A drone's battery rides on a thin rack that hangs by its corners. On its own the rack sags and bounces, which upsets the flight; this piece stiffens it.

- Rack: 3 mm glass laminate (18 GPa), 148 mm wide, hung at points 260 mm apart across the aircraft. A window takes 70 mm out of its width under the pack.
- Load: 3.9 kg of battery and radios, spread over the span; three times that in a hard landing.
- Room: under the rack, behind the rear battery strap, a strip 12 mm wide and 250 mm long between the hanging screws. The rack may be drilled there.
- It must be removable, and every gram counts.
- 200 a year, outdoors.

Beside the window only 78 mm of laminate is left, with a bending stiffness of 18 GPa x 175 mm⁴ = 3.2 N m². Taken as a simple beam, it would sag 2.7 mm under the pack.

A thicker rack would carry its weight everywhere; a rail puts it where it works. Stock square tube, 8 x 8 x 1 mm in 6061, has 233 mm⁴ and adds 16 N m². The same sum then gives about 0.5 mm. As the rail lies along one edge, the other edge will sag more, which I'd measure.

If it took the whole load, bending would be 38 N x 0.26/8 = 1.2 N m, or 21 MPa, and 64 in a hard landing.

It is sawn to 240 mm, to stay clear of the hanging screws. Two 3.2 mm holes, 6 mm from the ends, take M3 bolts through rack and rail. That spreads the fixings as far apart as the room allows.

The model, in CadQuery:

```python
"""Rack rail."""

import cadquery as cq

CLEAR = {2: 2.2, 3: 3.2, 4: 4.3}  # clearance drills
RAIL = 8
RAIL_WALL = 1
RAIL_END = 6
RACK_RAIL_LENGTH = 240


def both(width):
    return (-width / 2, width / 2)


RACK_RAIL_BOLTS = both(RACK_RAIL_LENGTH - 2 * RAIL_END)
length = RACK_RAIL_LENGTH
bolts = RACK_RAIL_BOLTS

rail = (
    cq.Workplane("YZ")
    .rect(RAIL, RAIL)
    .rect(RAIL - 2 * RAIL_WALL, RAIL - 2 * RAIL_WALL)
    .extrude(length / 2, both=True)
)
holes = (
    cq.Workplane("XY", origin=(0, 0, -RAIL))
    .pushPoints([(x, 0) for x in bolts])
    .circle(CLEAR[3] / 2)
    .extrude(2 * RAIL)
)

result = rail.cut(holes)
```
